- Holds an elbow's reducer and motor, and joins them to the upper arm.
- Datum: elbow axis; x to the rear, y up the arm, z outward from the arm's middle plane.
- Reducer: body 64 x 28.5, flange of 84 seated at z 6, twelve M3 screws on a 74 circle. Its 32 mm input passes outward to a pulley at z 37 to 45.5.
- Motor: flange at z 30, pilot 16, four M3 on a 28 circle, 78 from the axis at -15.5°. It slides 2 mm each way to tension the belt.
- Arm plate: outer face at z 30; M4 screws at x 57 and 93, dowels at x 75, all at y -51 and -92.
- Cover: inner radius 41.5 round the elbow and 21.5 round the motor; one screw at (52, -16).
- A bridge over the pulley stands at (9.5, 35) and (-14.5, -33).
- Torque: 30 N m, 54 peak. 2 a year.

The reducer sits deep inside the elbow while motor and arm plate meet at z 30. The cheek is therefore a 6 mm plate with a boss of 82 diameter reaching in to z 6, all milled from 35 mm aluminium in two set-ups. That keeps the reducer's bore square to the face on the arm.

The boss is bored 64 for the reducer and ends in a 1.2 mm lip with a 54 opening for the input. Twelve M3 threads, 11 deep, have 2.5 mm of metal outside them. At the peak each carries 54/(12 x 0.037) = 122 N.

The outline follows the cover with 0.5 mm to spare. The cover is open for the tail only below y -24; an edge that ran straight from the motor into the tail would stand 21.6 from the motor's axis just above that, and cut 0.12 mm into the cover. So the edge keeps its radius of 21 round the motor down to y -24.7, and a hollow corner of radius 8 leads it on into the tail. A tail runs down over the arm plate and takes four screws and two dowels, 41 mm apart. The motor's pilot and screw holes are drawn out by 2 mm each way. Those in line with the belt run into the pilot's slot, so no thin web is left between them.

The part in OpenSCAD (millimetres):

```openscad
/* Elbow drive cheek. */

$fn = 96;
eps = 0.01;

J3_AHEAD = 80;
UPPER_LENGTH = 405;
LEAD_IN = 0.5;
PLAY = 0.02;
CLEAR_3 = 3.4;  // ISO 273
CLEAR_4 = 4.5;
HOLLOW_PCD = 74;
HOLLOW_N = 12;
HOLLOW_BODY = 64;
SERVO_PILOT = 16;
SERVO_PCD = 28;
BELT_PITCH = 3;
TENSION = 2;
SMALL_TEETH = 16;
LARGE_TEETH = 48;
BELT_TEETH = 85;
ARM_X = -5;
RIB_Y = 313;
HEAD_Y = 354;
RIB_SCREW_X = 18;
PLATE_OUT = 30;
ELBOW_R = 44;
ELBOW_END_R = 24;
J3_MOTOR_ANGLE = -15.5;
ELBOW_SCREW = [52, -16];
ELBOW_CHEEK_OUT = 36;
J3_SEAT = 6;
BRIDGE_FEET = [[9.5, 35], [-14.5, -33]];

function polar(r, angle, centre = [0, 0]) = centre + r * [cos(angle), sin(angle)];

function ring(pcd, count, start = 0, centre = [0, 0]) =
    [for (k = [0 : count - 1]) polar(pcd / 2, start + 360 * k / count, centre)];

// Direction from the centres to the string between circles a and b
function string_side(a, b) =
    atan2(b[1] - a[1], b[0] - a[0])
    - acos((a[2] - b[2]) / norm([b[0] - a[0], b[1] - a[1]]));

// The points of a string drawn counterclockwise round circles [x, y, r]; a negative r is a hollow corner.
function outline(circles) =
    let (n = len(circles))
    [for (i = [0 : n - 1])
        let (c = circles[i],
             start = string_side(circles[(i + n - 1) % n], c),
             end = string_side(c, circles[(i + 1) % n]),
             turn = c[2] > 0 ? (end - start + 720) % 360 : -((start - end + 720) % 360),
             steps = max(1, ceil(abs(turn) * $fn / 360)))
        for (k = [0 : steps]) polar(c[2], start + turn * k / steps, [c[0], c[1]])];

// Distance between the pulleys of the belt
function centres(c = 60, rounds = 20) =
    rounds == 0 ? c :
    let (r1 = LARGE_TEETH * BELT_PITCH / (2 * PI),
         r2 = SMALL_TEETH * BELT_PITCH / (2 * PI),
         a = asin((r1 - r2) / c))
    centres((BELT_TEETH * BELT_PITCH - r1 * PI * (1 + a / 90) - r2 * PI * (1 - a / 90))
            / (2 * cos(a)), rounds - 1);

TAIL_X = J3_AHEAD + ARM_X;
TAIL_YS = [RIB_Y - UPPER_LENGTH, HEAD_Y - UPPER_LENGTH];
TAIL_SCREWS = [for (y = TAIL_YS, way = [-1, 1]) [TAIL_X + way * RIB_SCREW_X, y]];
TAIL_DOWELS = [for (y = TAIL_YS) [TAIL_X, y]];  // through each elbow cheek and its plate
J3_MOTOR = polar(centres(), J3_MOTOR_ANGLE);
left = TAIL_X - RIB_SCREW_X - 6;
right = TAIL_X + RIB_SCREW_X + 6;
low = TAIL_YS[0] - 7;
J3_FLANGE = ring(HOLLOW_PCD, HOLLOW_N);

module circles(d, points) {
    for (p = points) translate(p) circle(d = d);
}

module holes(d, z0, z1, points = [[0, 0]]) {
    translate([0, 0, z0]) linear_extrude(z1 - z0) circles(d, points);
}

module slot(centre, d, angle, half = TENSION) {
    hull() circles(d, [polar(-half, angle, centre), polar(half, angle, centre)]);
}

// A fitting bore from its mouth z0 up to z1, with a lead-in of 90 degrees
module seat(d, z0, z1) {
    holes(d, z0 - eps, z1);
    translate([0, 0, z0 - eps])
        cylinder(h = LEAD_IN + eps, r1 = d / 2 + LEAD_IN + eps, r2 = d / 2);
}

// The pilot and the screws of a motor, drawn out along its belt.
// Screws in line with the belt share one slot, which runs through the pilot's.
module motor_slots(centre, angle) {
    slot(centre, SERVO_PILOT + 0.1, angle);
    for (point = ring(SERVO_PCD, 2, angle + 90, centre))
        slot(point, CLEAR_3, angle);
    slot(centre, CLEAR_3, angle, SERVO_PCD / 2 + TENSION);
}

module elbow_cheek() {
    difference() {
        polygon(outline([
            [0, 0, ELBOW_R - 3],
            [left - 8, -ELBOW_R - 5.5, -8],
            [left + 4, low + 4, 4],
            [right - 4, low + 4, 4],
            [right - 4, -ELBOW_R - 6, 4],
            [J3_MOTOR[0] + 28, J3_MOTOR[1] - 8, -8],  // keeps the edge off the cover, which is open only below y -24
            [J3_MOTOR[0], J3_MOTOR[1], ELBOW_END_R - 3]
        ]));
        circles(CLEAR_4, TAIL_SCREWS);
        circles(4 + PLAY, TAIL_DOWELS);
        motor_slots(J3_MOTOR, J3_MOTOR_ANGLE);
        circles(3, [ELBOW_SCREW]);
    }
}

difference() {
    union() {
        translate([0, 0, PLATE_OUT])
            linear_extrude(ELBOW_CHEEK_OUT - PLATE_OUT) elbow_cheek();
        translate([0, 0, J3_SEAT])
            cylinder(h = PLATE_OUT - J3_SEAT + eps, d = 2 * ELBOW_R - 6);
    }
    seat(HOLLOW_BODY, J3_SEAT, ELBOW_CHEEK_OUT - 1.2);
    holes(54, J3_SEAT - 1, ELBOW_CHEEK_OUT + eps);
    holes(3, J3_SEAT - eps, J3_SEAT + 11, J3_FLANGE);
    holes(3, ELBOW_CHEEK_OUT - 10, ELBOW_CHEEK_OUT + eps, BRIDGE_FEET);
}
```
